Two door leaves are each driven by a toothed sector. One sliding piece must lock both sectors when shut, and let both go when a solenoid pulls it 10 mm toward +x.

Datum: middle of the drive's plate, y to the rear, mm.
- Catches: 10 mm round heads at (±68, 44.9) when shut, reaching down to 10.5 above the plate's far face. They leave toward +y on arcs of 120 mm radius about (±188, 44.9), and return the same way.
- Guides: three studs with 7.8 journals, 3.3 long from height 10.7, at (60, −26), (−40, −26), (−88, 182).
- The solenoid's 2 mm pin is at (−21, −60). It pulls with 3 N at the start of its stroke, and harder as it closes, against a spring that rises from 1.3 to 2.8 N.
- A guest pulling a leaf puts 162 N on one catch.
- Shutting doors must latch without power.
- A finger must reach it at y 213, near x −72.
- 3,000 a year.

All the contacts lie at one height, so a flat bar can do everything. I laser cut it from 3 mm S235 and zinc plate it; on 3.3 mm journals it has 0.3 mm of play.

Each hook reaches 3 mm past its catch's middle. After 10 mm of travel the tip stands 2 mm clear of the head. The hook's back is a rounded ramp, so a closing catch pushes the bar aside against its spring.

The arm below a hook is 9 mm wide, and the pull acts 11.5 mm off its middle. That gives 162 × 11.5 / 40.5 + 162 / 27 = 52 MPa, well below yield.

Three slots of 17.9 × 8.1 mm guide the bar and stop it at both ends. Two sit in its 20 mm wide body, 100 mm apart, and keep it from twisting when only one hook is loaded. The third, far back on the long tail, holds the tail at its height. It also stands 148 mm from the first along x, so a finger's push at the tail's end slides the bar and doesn't jam it. The tail ends at y 213, for the finger. A lug in front takes the solenoid's pin.

The model, in build123d:

```python
"""Latch bar, latched. x and y are the drive's; z = 0 is the bar's underside, 10.7 above the plate's far face."""

import math
from build123d import *

PIVOT_X, PIVOT_Y = 188, -195
LINK = 120
LEAD = 2
PIN = (PIVOT_X + LINK * math.sin(math.radians(LEAD)), PIVOT_Y + LINK * math.cos(math.radians(LEAD)))
AXIS_Y = 2 * PIN[1] - PIVOT_Y
PLATE_T = 3
CATCH_R, CATCH_D, HOOK_PLAY, HOOK_COVER = 120, 10, 0.4, 3  # a screw's head on each sector's rim; the latch's hook reaches so far past its middle
LATCH_Z, LATCH_T, LATCH_STROKE, LATCH_Y, LATCH_W, LATCH_ARM = 10.7, 3, 10, -26, 20, 9  # one bar hooks both sectors of a cabin; it slides toward +x to let go
LATCH_STUDS, LATCH_TAIL = [(60, LATCH_Y), (-40, LATCH_Y), (-88, 182)], (-72, 213)  # with the rear cover off, a finger pushes its tail
SOLENOID_AT = (38, -60)
PLUNGER_PIN = (-21, 2)


def outline(corners, grow=0.0):
    """A closed wire through corners (x, y, radius), every side moved outward by grow."""
    points = [Vector(x, y) for x, y, _ in corners]
    hand = math.copysign(1, sum(a.cross(b).Z for a, b in zip(points, points[1:] + points[:1])))
    turns = []
    for k, (point, (*_, radius)) in enumerate(zip(points, corners)):
        come, go = (point - points[k - 1]).normalized(), (points[(k + 1) % len(points)] - point).normalized()
        out = Vector(come.Y + go.Y, -come.X - go.X) * (hand / (1 + come.dot(go)))
        point, half = point + out * grow, math.radians(come.get_angle(go)) / 2
        radius = radius and max(radius + grow * hand * math.copysign(1, come.cross(go).Z), 0.4)
        reach = radius * math.tan(half)
        turns.append((point - come * reach, point + (go - come).normalized() * radius * (1 / math.cos(half) - 1), point + go * reach, radius))
    edges = []
    for (start, middle, end, radius), after in zip(turns, turns[1:] + turns[:1]):
        edges += [Edge.make_three_point_arc(start, middle, end)] if radius else []
        edges += [Edge.make_line(end, after[0])] if (end - after[0]).length > 1e-6 else []
    return Wire(edges)


def area(corners, grow=0.0):
    face = Face(outline(corners, grow))
    return face if face.normal_at().Z > 0 else -face


def pierced(face, holes):
    """A flat outline less its round holes."""
    with BuildSketch() as flat:
        add(face)
        for x, y, d in holes:
            with Locations((x, y)):
                Circle(d / 2, mode=Mode.SUBTRACT)
    return flat.sketch


LATCH_STUD = (12, LATCH_Z - PLATE_T, 7.8, LATCH_Z + LATCH_T + 0.3 - PLATE_T, 4.2)
CATCH_X, HOOK_Y = PIVOT_X - CATCH_R, AXIS_Y + CATCH_D / 2 + HOOK_PLAY


def hook(x):
    """From its back round to its root, for a catch at x; the closing door's catch rides down the ramp."""
    tip = x - HOOK_COVER
    return [(tip + LATCH_STROKE, HOOK_Y + 17, 3), (tip, HOOK_Y + 2, 2), (tip, HOOK_Y, 0), (tip + LATCH_STROKE, HOOK_Y, 1)]


def latch_flat():
    """In the frame of its drive, latched."""
    right, left = (side * CATCH_X - HOOK_COVER + LATCH_STROKE for side in (1, -1))
    front, back, (tail, end), (pad, pad_y), pin = LATCH_Y - LATCH_W / 2, LATCH_Y + LATCH_W / 2, LATCH_TAIL, LATCH_STUDS[2], (PLUNGER_PIN[0], SOLENOID_AT[1])
    lug = [(pin[0] - 4.5, front, 3), (pin[0] - 4.5, pin[1] - 6, 3), (pin[0] + 4.5, pin[1] - 6, 3), (pin[0] + 4.5, front, 3)]
    handle = [(left + LATCH_ARM, 85, 20), (tail + 4, 125, 20), (tail + 4, end, 3), (tail - 4, end, 3), (tail - 4, pad_y + 9, 3), (pad - LATCH_STROKE - 9, pad_y + 9, 6),
              (pad - LATCH_STROKE - 9, pad_y - 9, 6), (tail - 4, pad_y - 9, 3), (tail - 4, 124, 20), (left, 83, 20)]
    edge = [(left, front, 4), *lug, (right + LATCH_ARM, front, 4), (right + LATCH_ARM, HOOK_Y + 17, 3), *hook(CATCH_X), (right, back, 4), (left + LATCH_ARM, back, 4), *handle, *hook(-CATCH_X)]
    with BuildSketch() as flat:
        add(area(edge))
        with Locations(*[(x - LATCH_STROKE / 2, y) for x, y in LATCH_STUDS]):
            SlotOverall(LATCH_STROKE + LATCH_STUD[2] + 0.1, LATCH_STUD[2] + 0.3, mode=Mode.SUBTRACT)
    return pierced(flat.sketch, [(*pin, PLUNGER_PIN[1] + 0.4)])


flat = latch_flat()
thickness = LATCH_T
tapped = ()

with BuildPart() as sheet:
    extrude(pierced(flat, tapped), amount=thickness, dir=(0, 0, 1))

result = sheet.part
```
